- Holds and shelters a small motor driver on a drone's cargo rack, under the canisters.
- It stands on a flat bar 40 mm wide, with M5 threads along the bar's centreline at x ±40 and ±120.
- The driver is a case 110 mm long, 60 mm high and 22 mm thick. Its back needs an upright face 31 mm behind the centreline, its middle at x 30 and 42 mm above the bar. Two M3 screws hold its ears, 61 mm to each side of that middle.
- Cables leave the case at both ends.
- Canisters hang 91 mm above the bar and may drip.
- The driver weighs 190 g; landings reach 5 g.
- The hood's screws must be reachable with the driver in place.
- 60 a year.

One bent sheet can be foot, wall and roof. I laser-cut it from 3 mm 5052-H32, which bends well, and fold it twice into a channel 285 mm long that is open at the front and at both ends, where the cables leave.

The wall's inner face stands at 31 mm and has two through threads for the M3 screws. The load is only about 9 N at 5 g, so 3 mm is ample for the wall and gives the threads six turns. The roof reaches 28 mm forward from the wall's outer face and so overhangs the 22 mm case by 3 mm; drips fall in front of it. At 84 mm high, the hood clears the canisters by 7 mm.

Four 5.5 mm holes in the foot match the bar. The case's front is 9 mm behind their line, so a key still reaches the screw heads from above, in front of the roof.

The model, in CadQuery:

```python
"""Driver hood."""

import cadquery as cq

BRACKET_FOOT = (-18, 18)
HOOD = (285, 52, 84, 22)
HOOD_T = 3
HOOD_SCREWS_X = (-120, -40, 40, 120)
DRIVER_AT = (30, 42)
MODULE_EAR = 6
DRIVER = (60, 110, 22)
CLEAR = {3: 3.4, 4: 4.5, 5: 5.5, 6: 6.6, 8: 9, 12: 12.5}
SIDES = (1, -1)

HOOD_WALL_Y = BRACKET_FOOT[0] + HOOD[1] - HOOD_T
HOOD_TAPS = [(DRIVER_AT[0] + s * (DRIVER[1] / 2 + MODULE_EAR), DRIVER_AT[1]) for s in SIDES]

front = BRACKET_FOOT[0]
back = front + HOOD[1]
top = HOOD[2]
bend = 2 * HOOD_T  # outside radius
lip = back - bend - HOOD[3]

hood = (
    cq.Workplane("YZ")
    .moveTo(front, 0)
    .lineTo(back - bend, 0)
    .tangentArcPoint((back, bend), relative=False)
    .lineTo(back, top - bend)
    .tangentArcPoint((back - bend, top), relative=False)
    .lineTo(lip, top)
    .lineTo(lip, top - HOOD_T)
    .lineTo(back - bend, top - HOOD_T)
    .tangentArcPoint((HOOD_WALL_Y, top - bend), relative=False)
    .lineTo(HOOD_WALL_Y, bend)
    .tangentArcPoint((back - bend, HOOD_T), relative=False)
    .lineTo(front, HOOD_T)
    .close()
    .extrude(HOOD[0] / 2, both=True)
)

screws = (
    cq.Workplane("XY")
    .pushPoints([(x, 0) for x in HOOD_SCREWS_X])
    .circle(CLEAR[5] / 2)
    .extrude(HOOD_T)
)
taps = (
    cq.Workplane("XZ", origin=(0, HOOD_WALL_Y, 0))
    .pushPoints(HOOD_TAPS)
    .circle(3 / 2)
    .extrude(-HOOD_T)
)

result = hood.cut(screws).cut(taps)
```
